Behind a robot's beam, two drag chains bring power and air to the carriages. Each chain's fixed end needs a tray to lie in. I want one part for both places, 300 a year.

Datum: the beam's vertical rear face, its top edge, and the middle of three M5 threads. These lie 26 mm below the top, 127.5 mm apart. Left and right are as seen from the robot's front.
- Chain: 66 mm wide, 36 mm high, centre line 40 mm behind the rear face, underside 60.5 mm below the beam's top.
- Its end is held by two M4 screws, 30 mm apart across the chain. They sit 23.5 mm left of the middle thread in one place and 82.5 mm left in the other.
- The beam's rear face is flat down to 38 mm below the top.
- A connector box starts 153.5 mm right of the middle thread.

Chain and lines bear down with about 25 N, and the chain must not wander off sideways.

This is a shelf hung on a wall, so I fold one sheet into a J: a 46 mm wall against the beam, an 80 mm floor and a 24 mm lip outside. The 66 mm chain lies between wall and lip with a few millimetres on each side, clear of the bend radii.

1.5 mm DC01 is enough. 25 N at 40 mm gives 1000 N mm over a floor 305 mm long, about 9 MPa. The wall reaches 10 mm above the screws and bears on the beam's flat below them.

The length ends 1 mm short of the connector box. Both pairs of chain holes are cut in every tray, so one part serves left and right. It is laser-cut, brushed in the flat, folded and powder-coated.

The model, in build123d:

```python
"""Chain tray.

x runs right from the tray's left end, 152.5 left of the middle thread; y runs back from the beam's rear face;
z runs up from the floor's underside, 62 below the beam's top.
"""

from collections import namedtuple
from build123d import *

BACK = Vector(0, 1, 0)
CLEARANCE = {2.5: 2.9, 3: 3.4, 4: 4.5, 5: 5.5, 6: 6.6}
TRAY_T = 1.5
BEND_R = 2
BEAM_W = 110
TRAY_L = 305
TRAY_W = 80
TRAY_SCREWS, TRAY_SCREW_Z, TRAY_CHAIN_X = (25, 152.5, 280), 36, (129, 70)
Chain = namedtuple("Chain", "name pitch w h inner_w inner_h pin bend hole_at holes")
WIDE = Chain("Wide", 43, 66, 36, 50, 26, 13, 4.4, 24, (-15, 15))
WIDE_Y = 150


def rod(d, start, way, length, mode=Mode.ADD):
    with Locations(Plane(Vector(start) + way * length / 2, z_dir=way)):
        Cylinder(d / 2, length, mode=mode)


def folded(plane, points, thickness, span, radius=BEND_R):
    """A bent strip: the points follow the middle of the sheet, the span lies along the plane's normal."""
    with BuildSketch(plane.offset(span[0])) as section:
        with BuildLine():
            FilletPolyline(*points, radius=radius + thickness / 2)
        trace(line_width=thickness)
    extrude(section.sketch, span[1] - span[0], dir=plane.z_dir)


half = TRAY_T / 2
with BuildPart() as tray:
    folded(Plane.YZ, [(half, 46), (half, half), (TRAY_W - half, half), (TRAY_W - half, 24)], TRAY_T, (0, TRAY_L))
    for x in TRAY_SCREWS:
        rod(CLEARANCE[5], (x, 0, TRAY_SCREW_Z), BACK, TRAY_T, Mode.SUBTRACT)
    with Locations(*[(x, WIDE_Y - BEAM_W + y) for x in TRAY_CHAIN_X for y in WIDE.holes]):
        Hole(CLEARANCE[4] / 2)

result = tray.part
```
